A steel brace outside an upright 3.2 mm plastic wall is held by two M6 bolts, and this part takes them on the inside and passes their load to the wall. With the upper bolt as datum, the lower one is 72 mm below, four M4 screws from outside sit ±26 mm across at 64 mm above and 72 mm below, and the wall is flat from 76 mm above to 83 mm below; other parts leave 42 mm to one side and 9 mm of depth. When a worker falls on the unit the brace pulls the lower bolt with about 1.3 kN; salt air, creeping plastic, bolts fitted from outside only, 200 a year.

A 1.3 kN pull on one washer would overload the 3.2 mm plastic in bending, so the plate covers the flat wall from edge to edge, where the bends make it stiff. It is 154 mm high and 72 mm wide, laser cut from 5 mm aluminium 5052-H32 and anodised. Five millimetres makes it much stiffer than the wall and stays within the 9 mm of depth.

The lower bolt sits only 9 mm from the plate's end, so most of its pull goes straight into the wall's lower bend.

The bolts are fitted from outside with nobody inside. The plate therefore has two 8.7 mm holes for M6 clinch standoffs that pass through the wall. With 8 mm standoffs in an 8.2 mm stack, the plastic is clamped but can creep by only 0.2 mm.

Four 5.4 mm holes take clinch nuts for the M4 screws, which hold the plate in place before the brace is fitted.

The part in CadQuery (millimetres):

```python
"""Stay plate. Lies inside the tray, whose floor is the upright plastic wall. Its two standoffs pass through the floor and take the bolts of the stay, which is the steel brace.

X runs across the wall and Y down it, with the upper bolt at (0, 222). The face at Z = 5 lies on the wall.
"""

import cadquery as cq

THICK_T = 5
SLEEVE_D = 8.7
CLINCH_D = 5.4
STAY_BOLT_Y = (222, 294)
STAY_PLATE, STAY_PLATE_Y, STAY_PLATE_SCREWS = (72, 154), 226, (52, 136)  # spreads the stay's load to the edges of the tray's floor


def grid(pitch, centre=(0, 0)):
    """The four corners of a hole pattern."""
    return [(centre[0] + i * pitch[0] / 2, centre[1] + j * pitch[1] / 2) for i in (-1, 1) for j in (-1, 1)]


def flat_plate(size, thickness, holes, centre=(0, 0), corner=4):
    part = (
        cq.Workplane("XY")
        .center(*centre)
        .rect(*size)
        .extrude(thickness)
        .edges("|Z")
        .fillet(corner)
    )
    for place, diameter in holes:
        part = part.cut(cq.Workplane("XY").moveTo(*place).circle(diameter / 2).extrude(thickness))
    return part


holes = [*[((0, y), SLEEVE_D) for y in STAY_BOLT_Y], *[(place, CLINCH_D) for place in grid(STAY_PLATE_SCREWS, (0, STAY_PLATE_Y))]]

result = flat_plate(STAY_PLATE, THICK_T, holes, (0, STAY_PLATE_Y))
```
